- Drives the hollow input shaft of a robot's forearm reducer from a toothed belt.
- Datum: end face of that shaft, outward positive.
- Shaft end: 42 mm outside over its last 5.6 mm, 29 mm bore, six M3 threads on a 35.5 mm circle, 5.5 mm deep. The reducer's fixed housing begins 6 mm behind the datum.
- A cable sleeve of 27 mm diameter passes through the middle and must stay clear.
- Belt: HTD 5M, 9 mm wide, its middle 4 mm beyond the datum. The motor's pulley has 20 teeth and two flanges; the ratio is 1.6 to 1.
- Torque here: 2 N m rated, about 6 N m peak, reversing; about 1,800 rpm.
- Dry, inside a closed housing. The belt must not wear the teeth.
- 500 a year.

The ratio gives 20 × 1.6 = 32 teeth. A stock pulley on a keyed hub doesn't suit a hollow shaft with a bolt face, so this one is milled from 6061-T6 and hard anodised against belt wear.

It is 13 mm wide and 49.8 mm over the tips. A socket 3 mm deep centres it on the 42 mm shaft end. Under the tooth grooves that leaves 1.7 mm of metal. The 29 mm bore continues the shaft's and clears the sleeve by 1 mm all round.

Six M3 screws clamp it to the shaft. At 6 N m they must hold 6 / 0.01775 = 340 N by friction, under 60 N each.

It has no flanges, since the motor's pulley guides the belt. The grooves run straight through, so a cutter can finish them from one side, with 1.6 mm floor radii and rounded tips.

CAD program (CadQuery, mm):

```python
"""Roll pulley. Screwed to the reducer's hollow input shaft. The socket's mouth lies on z = 0 and z points outward; the brief's datum, the shaft's end face, is at z = 3."""

import math
import cadquery as cq

CLEARANCE = {3: 3.4, 4: 4.5, 5: 5.5, 6: 6.6, 8: 9, 10: 11}
PILOT_DEPTH = 3  # by which the shaft's end enters the pulley
PILOT_LEAD_IN = 0.3

# the reducer's input shaft
UNIT_4_IN_D = 42
UNIT_4_BORE = 29
UNIT_4_IN_PCD = 35.5

# the HTD belt and the teeth of its driven pulley
BELT_4_PITCH = 5
BELT_4_DRIVEN = 32
HTD = {3: (0.38, 1.3, 2, 0.85), 5: (0.57, 2.2, 3.1, 1.15)}  # pitch line over the tips, groove's depth and width, belt's back
HTD_GROOVE = (1.6, 6, 0.45)  # of a 5M pulley: radius of its floor, flare of its flanks, radius at the tips
J4_PULLEY_W = 13
J4_TIPS = BELT_4_DRIVEN * BELT_4_PITCH / (2 * math.pi) - HTD[5][0]


def polar(radius, degrees):
    return radius * math.cos(math.radians(degrees)), radius * math.sin(math.radians(degrees))


def roll_groove():
    """Half of an HTD 5M groove on +x: the middle of its floor, the two ends of its flank, the middle of the tip's rounding, and where that meets the rim."""
    floor, flare, tip = HTD_GROOVE
    centre = cq.Vector(J4_TIPS - HTD[5][1] + floor, 0)
    along, out = cq.Vector(*polar(1, flare)), cq.Vector(*polar(1, 90 + flare))
    start = centre + out * (floor + tip)
    run = math.sqrt(start.dot(along) ** 2 - start.Length**2 + (J4_TIPS - tip) ** 2) - start.dot(along)
    tip_centre = start + along * run
    outward = tip_centre.normalized()
    return (
        centre - cq.Vector(floor, 0),
        centre + out * floor,
        centre + out * floor + along * run,
        tip_centre + (outward - out).normalized() * tip,
        outward * J4_TIPS,
    )


def at(point, tooth, side=1):
    """A point of the half groove, turned to a tooth; side -1 is the groove's other half."""
    return polar(point.Length, tooth * 360 / BELT_4_DRIVEN + side * math.degrees(math.atan2(point.y, point.x)))


bottom, root, flank, rounding, rim = roll_groove()
outline = cq.Workplane("XY").moveTo(*at(rim, 0, -1))
for k in range(BELT_4_DRIVEN):
    outline = (
        outline.threePointArc(at(rounding, k, -1), at(flank, k, -1))
        .lineTo(*at(root, k, -1))
        .threePointArc(at(bottom, k), at(root, k))
        .lineTo(*at(flank, k))
        .threePointArc(at(rounding, k), at(rim, k))
        .threePointArc(polar(J4_TIPS, (k + 0.5) * 360 / BELT_4_DRIVEN), at(rim, k + 1, -1))
    )
pulley = outline.close().extrude(J4_PULLEY_W)

# a stepped bore, each step with a lead-in
pilot = (
    cq.Workplane("XZ")
    .polyline([
        (0, 0),
        (UNIT_4_IN_D / 2 + PILOT_LEAD_IN, 0),
        (UNIT_4_IN_D / 2, PILOT_LEAD_IN),
        (UNIT_4_IN_D / 2, PILOT_DEPTH),
        (UNIT_4_BORE / 2 + PILOT_LEAD_IN, PILOT_DEPTH),
        (UNIT_4_BORE / 2, PILOT_DEPTH + PILOT_LEAD_IN),
        (UNIT_4_BORE / 2, J4_PULLEY_W),
        (0, J4_PULLEY_W),
    ])
    .close()
    .revolve(360, (0, 0), (0, 1))
)
screws = (
    cq.Workplane("XY")
    .polarArray(UNIT_4_IN_PCD / 2, 0, 360, 6)
    .circle(CLEARANCE[3] / 2)
    .extrude(J4_PULLEY_W)
)

result = pulley.cut(pilot).cut(screws)
```
